- Two of these carry the idler axle of a linear module's belt, one at each end of the axle. 3,000 a year.
- Datum: frame end face x 0, module centre line y 0, axle height z 0.
- Frame: M5 threads at y 57.5, z ±25; a 4 mm pin at y 45, z −26, standing out 6 mm.
- Axle: at x 34, 15 mm in diameter with flats 12 mm apart, ending at y 57.8. It must move out at least 4 mm and be kept centred.
- An M6 screw, 40 mm long, draws the axle outwards at y 51 and must be lockable.
- Buffer: 10 mm, y 54, z +11, facing the frame.
- Cover: rests at x 68; M4 screw at y 46, z +8.5. Room inside: y 69; z ±29.7 to x 17, ±28.8 beyond.
- The pulley turns inside y 37.5.
- Pull on the axle: 2,450 N a side, toward the frame.

The belt presses this part against the frame, so its screws hardly work and aluminium is ample: 2,450 N on the 566 mm² beside the slot is 4.3 MPa, and the load's 5 mm offset adds about 5. I mill it from 6061-T6 flat bar, 28 mm thick.

A foot, 59 mm high and 12 mm thick, takes the frame screws. A 28 mm high arm runs out to x 68, where the cover rests. The fillets between them leave room for the screw heads.

A slot, 30 x 12.1 mm, guides the axle's flats. It is open toward the pulley, and its floor at y 58 keeps the axle centred. The tension screw's head sits in a counterbore at the arm's end. An M6 thread from the side meets that screw's shank, for a lock screw.

Holes for the pin, buffer and cover screw are doubled above and below the axle. Turned over, the same part serves the other side.

The model, in OpenSCAD:

```openscad
// Tension mount. Its holes are doubled about the axle, so that it serves either side.
// Here y 0 is the face toward the pulley, 40 mm from the module's centre line.

$fn = 96;
eps = 0.01;

PITCH = [[4, 0.7], [5, 0.8], [6, 1], [8, 1.25]];
CLEAR = [[4, 4.5], [5, 5.5], [6, 6.6], [8, 9]];
RUN_OUT = 2.5; // pitches of core hole under a blind thread
AXIS_Z = 33;
PORT_Y = 57.5;
PORT_DZ = 25;
PIN_D = 4;
PIN_SEAT = 7;
PIN_Y = 45;
PIN_Z = 7;
BUFFER_D = 10;
BUFFER_IN = 6;
BUFFER_Y = 54;
BUFFER_DZ = 11;
GLUE_PLAY = 0.1;
COVER_L = 72;
COVER_WALL = 2;
COVER_PAD = 2;
COVER_SCREW_Y = 46;
COVER_SCREW_DZ = 8.5;
COVER_THREAD = 11;
IDLER_OUT = 34; // from the frame's end
AXLE_FLATS = 12;
MOUNT_Y = 40;
MOUNT_W = 28;
MOUNT_L = COVER_L - COVER_WALL - COVER_PAD;
FOOT_L = 12;
FOOT_H = 59;
ARM_H = 28;
ARM_R = 6.5;
TAKE_UP_L = 30;
TAKE_UP_H = AXLE_FLATS + 0.1;
TAKE_UP_R = 4.5;
TAKE_UP_DEPTH = 18;
TENSION_Y = 51;
TENSION_HOLE = 6.4;
TENSION_SEAT_D = 12.5;
TENSION_SEAT = 8;
LOCK_X = 54.5;

// Blind thread down from the origin, its core hole with the drill's point.
module tapped(d, depth) {
    pitch = lookup(d, PITCH);
    core = d - pitch;
    drill = depth + RUN_OUT * pitch;
    rotate_extrude()
        polygon([
            [0, eps], [d / 2, eps], [d / 2, -depth], [core / 2, -depth],
            [core / 2, -drill], [0, -drill - 0.3 * core]
        ]);
}

module outline() {
    offset(r = -ARM_R) offset(delta = ARM_R) {
        translate([0, -FOOT_H / 2]) square([FOOT_L, FOOT_H]);
        translate([0, -ARM_H / 2]) square([MOUNT_L, ARM_H]);
    }
}

module take_up() {
    offset(r = TAKE_UP_R)
        square([TAKE_UP_L - 2 * TAKE_UP_R, TAKE_UP_H - 2 * TAKE_UP_R], center = true);
}

difference() {
    translate([0, MOUNT_W, 0]) rotate([90, 0, 0])
        linear_extrude(MOUNT_W) outline();

    translate([IDLER_OUT, TAKE_UP_DEPTH, 0]) rotate([90, 0, 0])
        linear_extrude(TAKE_UP_DEPTH + eps) take_up();

    translate([LOCK_X, MOUNT_W, 0]) rotate([-90, 0, 0])
        tapped(6, MOUNT_Y + MOUNT_W - TENSION_Y);

    // foot's face
    rotate([90, 0, 90])
        for (side = [-1, 1]) {
            translate([PORT_Y - MOUNT_Y, side * PORT_DZ, -eps])
                cylinder(d = lookup(5, CLEAR), h = FOOT_L + 2 * eps);
            translate([PIN_Y - MOUNT_Y, side * (AXIS_Z - PIN_Z), -eps])
                cylinder(d = PIN_D, h = PIN_SEAT + eps);
            translate([BUFFER_Y - MOUNT_Y, side * BUFFER_DZ, -eps])
                cylinder(d = BUFFER_D + GLUE_PLAY, h = BUFFER_IN + eps);
        }

    // arm's end
    translate([MOUNT_L, 0, 0]) rotate([90, 0, 90]) {
        translate([TENSION_Y - MOUNT_Y, 0, 0]) {
            translate([0, 0, IDLER_OUT - MOUNT_L])
                cylinder(d = TENSION_HOLE, h = MOUNT_L - IDLER_OUT);
            translate([0, 0, -TENSION_SEAT])
                cylinder(d = TENSION_SEAT_D, h = TENSION_SEAT + eps);
        }
        for (side = [-1, 1])
            translate([COVER_SCREW_Y - MOUNT_Y, side * COVER_SCREW_DZ, 0])
                tapped(4, COVER_THREAD);
    }
}
```
